Two ball bearings, 30 × 42 × 7 mm, carry each joint of a camera head, and this ring keeps their inner rings apart on the 30 mm shaft. The facing sides of the bearings are 10.8 mm apart; their inner rings are 34.2 mm across outside, and nothing beyond that may be touched, since the outer rings turn against the inner ones. A second ring, of the same length and 38.5 mm in bore, separates the outer rings. A lock nut clamps the stack with about 5 kN. The bearings and both rings go into the housing first, and the shaft is pushed through blind afterwards, so this ring must not have dropped out of line. Each head has two joints, which makes 4,000 a year.

A plain sleeve would do the spacing, but before the shaft arrives it could sink until it blocked the bore. So this ring carries a collar 37.9 mm across, which rides inside the outer ring's 38.5 mm bore and keeps it within 0.3 mm of the axis. A lead-in of 0.5 mm at each end of the bore then catches the shaft.

At both faces the outside drops to 33.5 mm, inside the 34.2 mm of the inner rings, and the collar starts to rise only 0.5 mm from the face. It therefore clears the outer rings.

The end faces run from 31.1 to 33.5 mm, an area of 122 mm². The clamp of 5 kN puts 41 MPa on them, low for 6061-T6 aluminium.

The ring is turned from tube, parted off, and turned to 10.8 mm on its second side. That length matters most, as it must match the outer ring. The bore of 30.1 mm slides freely on the shaft.

CAD program (build123d, mm):

```python
"""Inner spacer. Its collar keeps it within 0.3 of the axis in the outer spacer, until the shaft comes through."""

from build123d import *

HUB_D = 33.5
SHAFT_D = 30
BEARING_W = 7
BOSS_TOP = 89.5
BOSS_LIP_D = 38.5
STACK_TOP = BOSS_TOP + 0.3  # the bearings stand proud of the housing by their whole tolerance, so the plate screwed over the outer rings always clamps them
BEARING_Z = (65, STACK_TOP - BEARING_W)
SPACER_LAND = 0.5


def turned(*profile):
    """A solid of revolution about z from (diameter, z) corners."""
    with BuildPart() as body:
        with BuildSketch(Plane.XZ):
            Polygon(*[(d / 2, z) for d, z in profile], align=None)
        revolve(axis=Axis.Z)
    return body.part


SPACER_L = BEARING_Z[1] - BEARING_Z[0] - BEARING_W
SPACER_BORE, SPACER_LEAD_IN, COLLAR_D, COLLAR_RISE = SHAFT_D + 0.1, 0.5, BOSS_LIP_D - 0.6, 1.5
COLLAR = [(HUB_D, 0), (HUB_D, SPACER_LAND), (COLLAR_D, COLLAR_RISE), (COLLAR_D, SPACER_L - COLLAR_RISE), (HUB_D, SPACER_L - SPACER_LAND), (HUB_D, SPACER_L)]


def spacer_bore(start, end):
    """With a lead-in for the shaft at each end."""
    mouth = SPACER_BORE + 2 * SPACER_LEAD_IN
    return [(mouth, end), (SPACER_BORE, end - SPACER_LEAD_IN), (SPACER_BORE, start + SPACER_LEAD_IN), (mouth, start)]


result = turned(*COLLAR, *spacer_bore(0, SPACER_L))
```
